This part joins a drone's folding arm to its hub. Datum: the pivot axis; x runs out along the arm, y along the pivot, z up in flight. Sizes in mm.

- Arm: tube 25 × 0.5, axis at z = 15, end at x = 8, drilled 3.2 along y at x = 22.
- Rotor: up to 39 N upward at x = 500. The hub block's face, at x = -5, 32 wide and up to z = 31, takes the moment.
- Pivot: two bushes, 6 outside, 7 long, flanges 0.7, between lugs 21.6 apart.
- Latch: a 3 mm pin, 32 long, along y at z = 26, moves 3.5 down. Its stem's guide needs a 6.5 seat from z = 33. The block's hooks reach x = 6.2 at y = ±5.3 to ±11.8, above z = 25.
- A cable plug passes an 18 mm way at z = 14.
- Folded, the arm (up to 0.6 kg, sometimes let fall) stops on a pad, or on a stop bolt's domed head, with its face at x = 10, z = -24.
- 960 a year, outdoors.

The lift makes 39 N × 0.5 m = 19.5 N·m about the pivot. A flange 32 wide and 12.5 thick meets the block's face and takes it as at least 630 N at the block's top edge, so the latch never carries thrust.

I mill it from 7075: every face relates to the pivot, and five set-ups, from both ends, both sides and the top, reach them all. The tube sits 32 deep in a sleeve with a wall of about 1.5. A saw slit under the sleeve and one M3 screw clamp it, and a cross bolt through two flats secures it. A 63 mm saw, whose axis stops at x = 46.5, z = -22, opens the last 13 of the sleeve. Its arbor has a radius of 17.7 beside the clamp lug, enough for a collar on a 16 mm bore, and the saw passes the spur by 0.4. A 40 mm saw with its axis at x = 36, z = -13 would leave the arbor only 5.4, too little for a collar on a 10 mm bore, and would nick the spur by 0.3.

The flange is hollowed 11.5 deep for the hooks, which leaves them 0.3 at their tips. Slots 6.54 long in its side walls let the 3 mm pin move its 3.5 and stop it at both ends.

Below the sleeve a spur reaches z = -28 to meet the pad or the stop bolt. It tapers from 8 at the root to 2.5 at the tip, as the bending does. A dropped arm is still to be tested.

The model, in CadQuery:

```python
"""Arm socket."""

import cadquery as cq

PIVOT_Z = 567
TUBE_UP = 15
TUBE_D = 25
TUBE_START = 8
SLEEVE_D, SLIP, SLIT, SAW_D = 28, 0.05, 1.2, 63
HUB_LOW = 562
HINGE_HALF = 16
HINGE_FACE = -5
KNUCKLE_HALF = 10
KNUCKLE_R = 4.7
BUSH_D = 6
LATCH_Z = 26
LATCH_D = 3
LATCH_TRAVEL = 3.5
FLANGE_TOP = 33
GUIDE_D = 6.5
GUIDE_Z = (28.5, 40.5)
LOOM_WAY = 18
BUFFER_T = 5
SPUR = (28, 8, 2.5)
KEEL = 3.2
SOCKET_END, CROSS_BOLT_X, SOCKET_FLAT, SOCKET_SCREW, SOCKET_RIB = 40, 22, 13.7, (35, -4), 5.5
# The slit is the path of the saw's axis: the arbor clears the clamp lug, and the saw the spur
SOCKET_SLIT, SOCKET_BACK, HOOK_Y, LATCH_ROOM = ((46.5, -22), (73.5, -22)), TUBE_START - 0.5, 5.3, 11.5
DOWN, RIGHT, LEFT, AFT, FORE = (0, 0, -1), (1, 0, 0), (-1, 0, 0), (0, 1, 0), (0, -1, 0)
SIDES = (1, -1)
CLEAR = {2.5: 2.9, 3: 3.4, 4: 4.5, 5: 5.5}


def rod(at, way, d, length):
    return cq.Workplane(cq.Plane(origin=at, normal=way)).circle(d / 2).extrude(length)


def lead_in(at, way, d, size=0.4):
    return cq.Solid.makeCone(d / 2 + size, d / 2, size, cq.Vector(*at), cq.Vector(*way))


def block(x, y, z):
    size = abs(x[1] - x[0]), abs(y[1] - y[0]), abs(z[1] - z[0])
    return cq.Workplane(origin=(min(x), min(y), min(z))).box(*size, centered=False)


def side_view(half):
    """The XZ plane at y = half; extrude by 2 * half to span the part's middle."""
    return cq.Workplane("XZ", origin=(0, half, 0))


back, lug_r = SOCKET_BACK, 3.7
x, z = SOCKET_SCREW
face, (reach, root, tip) = HUB_LOW - PIVOT_Z - BUFFER_T, SPUR

# A sleeve with its clamp rib, blended for the cutter
socket = (
    rod((back, 0, TUBE_UP), RIGHT, SLEEVE_D, SOCKET_END - back)
    .union(block((back, SOCKET_END), (-SOCKET_RIB, SOCKET_RIB), (-reach, TUBE_UP)))
    .edges("|X")
    .filter(lambda e: abs(abs(e.Center().y) - SOCKET_RIB) < 1e-4 and e.Center().z > 0)
    .fillet(4.2)
)
for s in SIDES:  # flats for the cross bolt
    socket = socket.cut(block((back, SOCKET_END), (s * SOCKET_FLAT, s * HINGE_HALF), (0, FLANGE_TOP)))

# the keel tapers to the clamp lug; its spur meets the buffer or the stop bolt when the arm hangs
under = (
    side_view(HINGE_HALF)
    .polyline([
        (back - 2, -KEEL), (-face, -KEEL), (-face, -reach), (tip - face, -reach), (root - face, -KEEL),
        (x - lug_r, 0.3), (x - lug_r, z), (x + lug_r, z), (x + lug_r, 0.3),
        (SOCKET_END + 3, 0.3), (SOCKET_END + 3, -reach - 2), (back - 2, -reach - 2),
    ])
    .close()
    .extrude(2 * HINGE_HALF)
    .edges("|Y")
    .filter(lambda e: min(abs(e.Center().z - 0.3), abs(e.Center().z + KEEL)) < 1e-4 and back < e.Center().x < SOCKET_END)
    .fillet(1.6)
    .cut(rod((x, -HINGE_HALF, z), AFT, 2 * lug_r, 2 * HINGE_HALF))
)
socket = socket.cut(under)

# the flange carries the thrust
socket = socket.union(block((HINGE_FACE, back), (-HINGE_HALF, HINGE_HALF), (KNUCKLE_R + 0.7, FLANGE_TOP)))

# the knuckle stays clear of the block while the buffer gives
knuckle = (
    side_view(KNUCKLE_HALF)
    .polyline([(-KNUCKLE_R, 0), (0, -KEEL), (back, -KEEL), (back, 6), (-KNUCKLE_R, 6)])
    .close()
    .extrude(2 * KNUCKLE_HALF)
    .union(rod((0, -KNUCKLE_HALF, 0), AFT, 2 * KNUCKLE_R, 2 * KNUCKLE_HALF))
)
socket = socket.union(knuckle)

# room for the latch pin and the hooks
room = (HINGE_FACE, HINGE_FACE + LATCH_ROOM)
socket = socket.cut(
    block(room, (-12.3, 12.3), (LATCH_Z - LATCH_TRAVEL - 2, GUIDE_Z[0])).edges("|X").fillet(1.6)
)
for s in SIDES:
    socket = socket.cut(block(room, (s * (HOOK_Y - 0.5), s * 12.3), (LATCH_Z, FLANGE_TOP + 1)))

# the slot's ends stop the latch
socket = socket.cut(
    side_view(HINGE_HALF)
    .center(0, LATCH_Z - LATCH_TRAVEL / 2)
    .slot2D(LATCH_TRAVEL + LATCH_D + 0.04, LATCH_D + 0.2, 90)
    .extrude(2 * HINGE_HALF)
)

socket = (
    socket
    .cut(rod((0, 0, FLANGE_TOP), DOWN, GUIDE_D, 6))
    .cut(rod((SOCKET_END, 0, TUBE_UP), LEFT, TUBE_D + SLIP, SOCKET_END - TUBE_START))
    .cut(lead_in((SOCKET_END, 0, TUBE_UP), LEFT, TUBE_D + SLIP))
    .cut(rod((HINGE_FACE, 0, TUBE_UP - 1), RIGHT, LOOM_WAY, 14))
    .cut(lead_in((HINGE_FACE, 0, TUBE_UP - 1), RIGHT, LOOM_WAY, 1))
    .cut(rod((0, -KNUCKLE_HALF, 0), AFT, BUSH_D, 2 * KNUCKLE_HALF))
    .cut(rod((CROSS_BOLT_X, -HINGE_HALF, TUBE_UP), AFT, 3.2, 2 * HINGE_HALF))
)

# The slit that a slitting saw leaves in the plane y = 0
(u0, v0), (u1, v1) = SOCKET_SLIT
socket = socket.cut(
    side_view(SLIT / 2)
    .center((u0 + u1) / 2, (v0 + v1) / 2)
    .slot2D(u1 - u0 + SAW_D, SAW_D)
    .extrude(SLIT)
)

# Clearance on the -y side of the slit, thread on the other
socket = (
    socket
    .cut(rod((x, 0, z), FORE, CLEAR[3], SOCKET_RIB + 1))
    .cut(rod((x, 0, z), AFT, 3, SOCKET_RIB + 1))
)

result = socket
```
